Fingers pull this piece to release a ladder's hinge, often with gloves on and in the rain, with up to 100 N. It goes on a flat steel handle, 3 mm thick and 16.7 mm wide, that lies along a rail 25.5 mm wide with 3.2 mm between them; measured along the rail from the hinge's pivot, the handle is free from 51 mm to its end at 92 mm and has a 5 mm hole at 80 mm. With the lock closed the piece must not touch the rail, since the handle sinks slightly closer as the lock wears, and rivet heads 1.8 mm high on the rail's sides begin 8.7 mm in from the face under the handle. Each year 120,000 are needed, and they should be easy to see.

I mould it in red polypropylene, which stands rain and flexes enough to snap on. It is a paddle 46 mm long and 32 mm wide, with three low ribs across its back for the fingers.

A closed band 20 mm long slides over the handle and takes the pull. Further on, a nub 0.8 mm high rides up the handle's end on its ramp and drops into the 5 mm hole. Its steep side then keeps the grip from coming off. No screw or glue is needed.

The face toward the rail stays 1.2 mm off it, so the lock can seat deeper as it wears. Skirts with two lobes reach down beside the rail, 0.8 mm clear on each side, and end short of the rivet heads. Behind the band the paddle is hollow, which keeps the walls near 2 mm. The mould parts along the skirts, and one slide forms the band's slot.

CAD program (CadQuery, mm):

```python
"""Grip. A ribbed paddle with a band round the handle, a nub that snaps into its hole, and two lobes beside the rail."""

import math

import cadquery as cq

RAIL_D = 60
RAIL_T = 25.5
RAIL_SIDE = 1.75
OFFSET = 33  # pivot to the rail's centre line
SHANK_PLAY = 0.3
HALF = (RAIL_T - SHANK_PLAY) / 2 - RAIL_SIDE
LEVER_T, LEVER_R = 3, 3
CHEEK_IN = HALF + 0.5
GRIP_FROM, GRIP_TO, GRIP_HALF, GRIP_WALL, GRIP_SKIRT = 52, 98, 16, 2, 10
RIBS, RIBS_AT, RIB_PITCH, RIB_W, RIB_H = 3, 76, 8, 3, 0.6
GRIP_BAND = 20
SNAP_AT = 80
GRIP_FACE, GRIP_IN = -OFFSET - RAIL_D / 2 - 1.2, RAIL_T / 2 + 0.8  # off the rail, so that the hinge's lock can seat deeper as it wears
HANDLE_IN = GRIP_FACE - GRIP_WALL
HANDLE_OUT = HANDLE_IN - LEVER_T
HANDLE_HALF = CHEEK_IN - LEVER_R


def flared(plane, origin, width, height, depth, angle):
    """A rectangular prism against the plane's normal, its sides leaning outward by angle."""
    grow = 2 * depth * math.tan(math.radians(angle))
    return (
        cq.Workplane(plane, origin=origin)
        .rect(width, height)
        .workplane(offset=-depth)
        .rect(width + grow, height + grow)
        .loft(ruled=True)
    )


def grip_slot():
    """The room for the handle, from the grip's mouth through its band."""
    thick = LEVER_T + 0.15
    origin = (GRIP_FROM + GRIP_BAND, HANDLE_OUT + thick / 2, 0)
    return flared("YZ", origin, thick, 2 * HANDLE_HALF + 0.3, GRIP_BAND, 0.5)


def grip_rim():
    """The edge of the grip's skirts, from its tip over the lobe to its mouth."""
    rim = GRIP_FACE + 3
    return [(GRIP_TO - 4, GRIP_FACE), (SNAP_AT + 5, rim + 6, 6), (SNAP_AT - 5, rim, 4), (GRIP_FROM + 4, rim, 2), (GRIP_FROM + 1.5, GRIP_FACE)]


def grip_profile():
    """The grip's outline from the side, right across its width."""
    corners = [(GRIP_FROM, back), (GRIP_TO, back), (GRIP_TO, GRIP_FACE), *grip_rim(), (GRIP_FROM, GRIP_FACE)]
    profile = (
        cq.Workplane("XY", origin=(0, 0, -2 * GRIP_HALF))
        .polyline([c[:2] for c in corners])
        .close()
        .extrude(4 * GRIP_HALF)
    )
    for x, y, radius in (c for c in corners if len(c) == 3):
        profile = profile.edges(cq.selectors.NearestToPointSelector((x, y, 0))).fillet(radius)
    return profile


def grip_channel():
    """The room for the rail, between the grip's skirts."""
    return flared("XZ", (SNAP_AT, GRIP_FACE, 0), 2 * GRIP_TO, 2 * GRIP_IN, GRIP_SKIRT, 1)


def grip_pocket():
    """Open toward the rail, behind the band and on both sides of it."""
    side, depth = HANDLE_HALF + 1.7, LEVER_T + GRIP_WALL
    grow = depth * math.tan(math.radians(1))
    start, end = GRIP_FROM + GRIP_WALL, GRIP_TO - GRIP_WALL - 0.2
    mouth = (
        cq.Sketch()
        .rect(end - start + 2 * grow, 2 * (GRIP_IN - 0.3 + grow))
        .vertices(">X")
        .fillet(3 + grow)
        .reset()
    )
    pocket = (
        cq.Workplane("XZ", origin=((start + end) / 2, HANDLE_OUT + depth, 0))
        .placeSketch(mouth)
        .extrude(depth, taper=1)
    )
    band = flared("XZ", (GRIP_FROM, HANDLE_OUT, 0), 2 * GRIP_BAND, 2 * side, depth, -1)
    return pocket.cut(band)


back, top = HANDLE_OUT - GRIP_WALL - 0.4, GRIP_FACE + GRIP_SKIRT

outline = (
    cq.Sketch()
    .rect(GRIP_TO - GRIP_FROM, 2 * GRIP_HALF)
    .vertices("<X")
    .fillet(2)
    .reset()
    .vertices(">X")
    .fillet(5)
    .reset()
)
grip = (
    cq.Workplane("XZ", origin=((GRIP_FROM + GRIP_TO) / 2, top, 0))
    .placeSketch(outline)
    .extrude(top - back, taper=1)
    .faces("<Y")
    .edges()
    .fillet(1.5)
    .intersect(grip_profile())
)

ribs = (
    cq.Workplane("XZ", origin=(RIBS_AT, back, 0))
    .rarray(RIB_PITCH, 1, RIBS, 1)
    .slot2D(2 * GRIP_HALF - 8, RIB_W, 90)
    .extrude(RIB_H, taper=40)
)
grip = grip.union(ribs).cut(grip_channel()).cut(grip_pocket()).cut(grip_slot())

nub = (
    cq.Workplane("XY", origin=(0, 0, -1.2))
    .polyline([(SNAP_AT - 1.8, HANDLE_OUT), (SNAP_AT + 2.1, HANDLE_OUT), (SNAP_AT + 2.1, HANDLE_OUT + 0.8), (SNAP_AT + 1, HANDLE_OUT + 0.8)])
    .close()
    .extrude(2.4)
)

result = grip.union(nub)
```
